This part holds and shields the nose camera of an inspection drone. Datum: the front edge of the plate that it stands on, at the centre line, on the plate's top; y aft, z up.

- Camera: body 19 × 19 mm, reaching 7 mm behind its pivot and 4 mm ahead; lens 14 mm across, to 15 mm ahead. It weighs 8 g and has M2 threads in its sides, on the pivot.
- Pivot: y = 17, z = 12.5. Tilt by hand from level to 30 degrees up, with a stop at both ends, held by friction at 3 g.
- A plug and lead leave the camera's back.
- The plate has M3 clearance holes at (±22, 23), reached from below.
- Standoffs, 6 mm across, rise at (±26.5, 6) to a deck 30 mm above the plate. The deck must not rest on this part. It has a window 19 mm wide on the centre line, from y = 17 to 56.
- Sun, dust, 0 to 40 °C. 3,000 a year.

I make it a tray, open at the top, so one core forms the camera's bay and the hollows beside it. The deck covers it but for the window behind the pivot, where dust can enter as it can in front. ASA stands the sun, and 3,000 a year repay a mould with a front slide and two side pins.

It is 64 × 32 mm and 29.6 mm high, which leaves 0.4 mm under the deck. Walls are 2 mm. The lens swings within √(15² + 7²) = 16.6 mm of the pivot, so it stays behind the front face, 17 mm ahead, at every tilt.

Two cheeks carry the pivot. Inside, pads centre the camera. Outside, a seat takes a spring under each M2 head for friction, and a 6 mm hole lets the driver reach it. A wedge on each cheek, 2.5 mm wide, stops the body at 0 and 30 degrees. The floor is open where the camera's lower corner swings through. This opening and the gap between the pads' feet are 19.4 mm wide, and the opening reaches 0.5 mm past the body's front: at 19 mm, like the body, and flush with its front, there would be no play, and a camera slightly over size would jam.

A notch in the rear wall passes plug and lead. Two bosses take inserts for the screws from below. The standoffs pass through holes cored from both sides. The recesses beside the lens end 21.5 mm from the centre line, which makes the window 43 mm wide and leaves 1.6 mm of wall to these holes. In a window 51 mm wide they would run about 2 mm into the holes: the front slide would be caught behind the holes' core pins and could not draw.

CAD program (FreeCAD, mm):

```python
"""Camera housing. A tray, open under the deck and screwed to the nose from below; the two front spacers pass through it. z = 0 is the main plate's top, and y = -122 its front edge; PIVOT_Z counts from the plate's underside."""

import math
import FreeCAD as App
import Part
from FreeCAD import Vector

CORNERS = [(1, -1), (-1, -1), (-1, 1), (1, 1)]  # front left, front right, rear right, rear left
SIDES = (1, -1)
CLEAR_M2 = 2.4
INSERT_D = 4
INSERT_LONG = 6
INSERT_SPARE = 1.2
DRAFT, SLIM_DRAFT, SHUT_DRAFT = 1, 0.5, 4  # degrees: as a rule, on faces that show or fit, and where the mould shuts on itself
BOSS_D = 8
CORNER_R = 1.2
ROOT_R = 0.8
PLAY = 0.3
PLATE_T, BAY_H = 3, 30
HOUSING_H = BAY_H - 0.4  # the deck bears on its spacers alone
NOSE_Y = -122
NOSE_R = 8
END_SPACER = (26.5, 116)
SPACER_D = 6
HOUSING_W, HOUSING_L, HOUSING_WALL = 64, 32, 2
HOUSING_WINDOW, HOUSING_RECESS, HOUSING_BEVEL = (43, 24), 10, 0.8  # the window ends short of the spacers' holes, so that its slide can draw
HOUSING_SCREWS, HOUSING_BOSS_H = [(s * 22, -99) for s in SIDES], 7
CHEEK_IN, CHEEK_OUT = 10.5, 13
WEDGE_W, DRIVER_HOLE, PLUG_NOTCH = 2.5, 6, (10, 4)
CAMERA_W = 19
CAMERA_BACK = 7
CAMERA_FRONT = 4
CAMERA_PLAY = (0.2, 0.5)  # on each side, and ahead of the body in the floor
PIVOT_Y = -105
PIVOT_Z = 15.5
TILT_MOST = 30


def turned(profile):
    """A body of revolution about z, from points (r, z)."""
    points = [Vector(r, 0, z) for r, z in profile]
    face = Part.Face(Part.makePolygon(points + points[:1]))
    return face.revolve(Vector(0, 0, 0), Vector(0, 0, 1), 360)


def slope(degrees):
    return math.tan(math.radians(degrees))


def outline(x, y, z, width, length, front, rear):
    """A rectangle centred on (x, y) at height z, with radii for its front and rear corners."""
    corners = []
    for sx, sy in CORNERS:
        r = front if sy < 0 else rear
        cx, cy, k = x + sx * width / 2, y + sy * length / 2, r * (1 - math.sqrt(0.5))
        along_x, along_y = Vector(cx - sx * r, cy, z), Vector(cx, cy - sy * r, z)
        middle = Vector(cx - sx * k, cy - sy * k, z)
        start, end = (along_x, along_y) if sx * sy > 0 else (along_y, along_x)
        corners.append((r, start, middle, end))
    edges = []
    for i, (r, start, middle, end) in enumerate(corners):
        if r > 0:
            edges.append(Part.Arc(start, middle, end).toShape())
        edges.append(Part.LineSegment(end, corners[(i + 1) % 4][1]).toShape())
    return Part.Wire(edges)


def drafted(x, y, z, width, length, height, draft, front=0, rear=0):
    """A block on a rectangle centred on (x, y, z); it narrows by the draft over its height, up or down."""
    inset = abs(height) * slope(draft)
    base = outline(x, y, z, width, length, front, rear)
    end = outline(x, y, z + height, width - 2 * inset, length - 2 * inset, front and front - inset, rear and rear - inset)
    return Part.makeLoft([base, end], True, True)


def boss(height):
    """Round an insert, from its face at z = 0 down; it widens toward its root."""
    return turned([(0, 0), (BOSS_D / 2, 0), (BOSS_D / 2 + height * slope(DRAFT), -height), (0, -height)])


def insert_hole(length):
    """The seat of a heat-set insert, from z = 0 down, with a lead-in."""
    seat = length + INSERT_SPARE
    mouth, low = (INSERT_D / 2 + (length / 3 - z) * slope(SLIM_DRAFT) for z in (0.3, seat))
    return turned([(0, 0.1), (INSERT_D / 2 + 0.4, 0.1), (mouth, -0.3), (low, -seat), (0, -seat)])


END_SPACERS = [(sx * END_SPACER[0], sy * END_SPACER[1]) for sx, sy in CORNERS]
NOSE_FACE = App.Placement(Vector(0, NOSE_Y, 0), App.Rotation(Vector(1, 0, 0), 90)).toMatrix()  # x across, y up, z to the front


def side_lights():
    """The two blind recesses beside the lens."""
    lights = []
    for s in SIDES:
        x = s * (CHEEK_OUT + HOUSING_WINDOW[0] / 2) / 2
        light = drafted(x, BAY_H / 2, 0, HOUSING_WINDOW[0] / 2 - CHEEK_OUT, HOUSING_WINDOW[1], -HOUSING_RECESS, DRAFT)
        light = light.transformed(NOSE_FACE)
        lights.append(light.makeFillet(ROOT_R, [e for e in light.Edges if e.CenterOfMass.y > NOSE_Y + 1]))
    return lights


def plug_notch():
    """The way for the camera's plug and lead through the housing's rear wall."""
    return drafted(0, NOSE_Y + HOUSING_L, PLUG_NOTCH[1], PLUG_NOTCH[0], 3 * HOUSING_WALL, HOUSING_H - PLUG_NOTCH[1], -SHUT_DRAFT)


pivot, front, rear = PIVOT_Z - PLATE_T, NOSE_Y + HOUSING_WALL, NOSE_Y + HOUSING_L - HOUSING_WALL
inner, cheek, back = HOUSING_W / 2 - HOUSING_WALL - 0.2, CHEEK_OUT + 0.2, NOSE_Y + HOUSING_RECESS
sill = (BAY_H - HOUSING_WINDOW[1]) / 2

# the camera's bay; it opens to the front under a lintel
bay = drafted(0, rear - HOUSING_L / 2, HOUSING_H, 2 * CHEEK_IN + 0.4, HOUSING_L, sill - HOUSING_H, SLIM_DRAFT, rear=CORNER_R)
bay = bay.cut(Part.makeBox(HOUSING_W, HOUSING_L, BAY_H, Vector(-HOUSING_W / 2, front - HOUSING_L, BAY_H - sill)))

# on each cheek, a wedge stops the tilt at both ends
toe, knee = PIVOT_Y + CAMERA_BACK, pivot - CAMERA_BACK * slope(TILT_MOST / 2)
ramp = [(y, knee + (y - toe) / slope(TILT_MOST)) for y in (rear + 1, toe + (knee - sill) * slope(DRAFT))]
points = [Vector(CHEEK_IN + 1, y, z) for y, z in [(toe, sill), (rear + 1, sill), *ramp]]
wedge = Part.Face(Part.makePolygon(points + points[:1])).extrude(Vector(-WEDGE_W - 1, 0, 0))
wedge = wedge.cut(drafted(0, rear, sill, 2 * (CHEEK_IN - WEDGE_W), HOUSING_L, BAY_H, -DRAFT))
# a pad centres the camera
pad = drafted(CAMERA_W / 2 + CAMERA_PLAY[0] + 1, PIVOT_Y, sill, 2, 2 * CAMERA_FRONT, pivot + CAMERA_FRONT - sill, SLIM_DRAFT)
fittings = [wedge, pad] + [f.mirror(Vector(0, 0, 0), Vector(1, 0, 0)) for f in (wedge, pad)]

housing = drafted(0, NOSE_Y + HOUSING_L / 2, HOUSING_H, HOUSING_W, HOUSING_L, -HOUSING_H, SLIM_DRAFT, NOSE_R - 2, HOUSING_WALL + CORNER_R)
for room in (bay, *side_lights(), plug_notch()):
    housing = housing.cut(room)

# one bevelled frame runs round the three lights
width, height = [v + 2 * HOUSING_BEVEL for v in HOUSING_WINDOW]
frame = drafted(0, BAY_H / 2, 0, width, height, -HOUSING_BEVEL, 45)
housing = housing.cut(frame.transformed(NOSE_FACE))

# side bays
for s in SIDES:
    room = drafted(s * (cheek + inner) / 2, (back + HOUSING_WALL + rear) / 2, HOUSING_H,
                   inner - cheek, rear - back - HOUSING_WALL, HOUSING_WALL - HOUSING_H, SLIM_DRAFT, CORNER_R, CORNER_R)
    room = room.makeFillet(ROOT_R, [e for e in room.Edges if e.CenterOfMass.z < HOUSING_WALL + 0.1])
    housing = housing.cut(room)

housing = housing.fuse(fittings).removeSplitter()

# the camera's lower corner swings through the floor
width, length = CAMERA_W + 2 * CAMERA_PLAY[0], CAMERA_BACK + CAMERA_FRONT + CAMERA_PLAY[1]
housing = housing.cut(Part.makeBox(width, length, sill, Vector(-width / 2, PIVOT_Y + CAMERA_BACK - length, 0)))

housing = housing.cut(Part.makeCylinder(CLEAR_M2 / 2, HOUSING_W, Vector(-HOUSING_W / 2, PIVOT_Y, pivot), Vector(1, 0, 0)))
for s in SIDES:  # the springs' seats and the driver's way to them
    housing = housing.cut(Part.makeCylinder(DRIVER_HOLE / 2, HOUSING_W / 2, Vector(s * CHEEK_OUT, PIVOT_Y, pivot), Vector(s, 0, 0)))

for x, y in HOUSING_SCREWS:
    housing = housing.fuse(boss(HOUSING_BOSS_H - 1).translated(Vector(x, y, HOUSING_BOSS_H)))
    hole = insert_hole(INSERT_LONG).rotated(Vector(0, 0, 0), Vector(1, 0, 0), 180)
    housing = housing.cut(hole.translated(Vector(x, y, 0)))

for x, y in END_SPACERS[:2]:  # cored from above and below
    r, flare = (SPACER_D + PLAY) / 2, BAY_H / 2 * slope(DRAFT)
    core = turned([(0, 0), (r + flare, 0), (r, BAY_H / 2), (r + flare, BAY_H), (0, BAY_H)])
    housing = housing.cut(core.translated(Vector(x, y, 0)))

result = housing.removeSplitter()
Part.show(result)
```
